A tube holds an air cylinder away from a hot valve body. This flange ends the tube and takes the cylinder.

Requirements:
- Tube: stainless, 28 mm outside, 24 mm inside, joined permanently to the flange.
- Cylinder: flat base with a central spigot 21.95 mm across and 3 mm high, and six M6 threads on a 45 mm circle. The bolts can only come from the tube's side, with washers 9.9 mm across.
- An 11.9 mm stem moves through the middle. It runs in one bush at each end of the tube, about 113 mm apart, so the cylinder must sit square and central after the flange is joined.
- The cylinder pulls away from the tube with up to 3.5 kN.
- The place is warm and dry, outside the vacuum.
- Quantity: 500 a year.

Joining the flange to the tube will pull it out of true, so the surfaces that matter have to be cut afterwards. I turn it from 304, which welds readily to the tube.

A socket 28.1 mm across and only 2 mm deep locates the tube for welding. The cylinder's face and the 22 mm register bore keep stock until then, and are finished in one setting with the tube in place. The spigot fits with 0.05 mm of play.

Six 6.4 mm clearance holes sit on the 45 mm circle. Washers there reach 54.9 mm, so the flange is 56 mm across. Between the tube and the edge of each hole lie 5.3 mm.

The flange is 11 mm thick, of which 9 mm remain under the socket. Treated as a cantilever from the tube's edge, those 9 mm see 3,500 N × 8.5 mm over an 88 mm circumference, about 25 MPa. Stiffness and a stable face for re-cutting are worth more here than saving metal.

The part in OpenSCAD (millimetres):

```openscad
// Standoff flange. Face and register are cut after welding, so that both bushes lie in line.

$fn = 96;

EDGE = 0.3;
M6_CLEAR = 6.4;
TUBE_D = 28;
FOOT_D = 56;
FOOT_T = 11;
FOOT_BOLTS = 6;
FOOT_CIRCLE = 45;
TUBE_SOCKET_D = TUBE_D + 0.1;
TUBE_SOCKET = 2;
FOOT_BORE = 22;

eps = 0.01;

// Revolves an outline of [diameter, z] corners about Z.
module turn(corners) {
    rotate_extrude()
        polygon([for (c = corners) [c[0] / 2, c[1]]]);
}

// Evenly spaced places on a bolt circle.
module bolt_circle(diameter, count, start = 0) {
    for (k = [0 : count - 1])
        rotate([0, 0, start + 360 * k / count])
            translate([diameter / 2, 0, 0])
                children();
}

module holes(d, start, end) {
    translate([0, 0, start - eps])
        cylinder(d = d, h = end - start + 2 * eps);
}

stock = 0;

bore = FOOT_BORE - 2 * stock;
face = FOOT_T + stock;
face_edge = EDGE + stock;

difference() {
    turn([
        [TUBE_SOCKET_D, 0],
        [FOOT_D - 2 * EDGE, 0],
        [FOOT_D, EDGE],
        [FOOT_D, face - face_edge],
        [FOOT_D - 2 * face_edge, face],
        [bore, face],
        [bore, TUBE_SOCKET],
        [TUBE_SOCKET_D, TUBE_SOCKET]
    ]);
    bolt_circle(FOOT_CIRCLE, FOOT_BOLTS)
        holes(M6_CLEAR, 0, face);
}
```
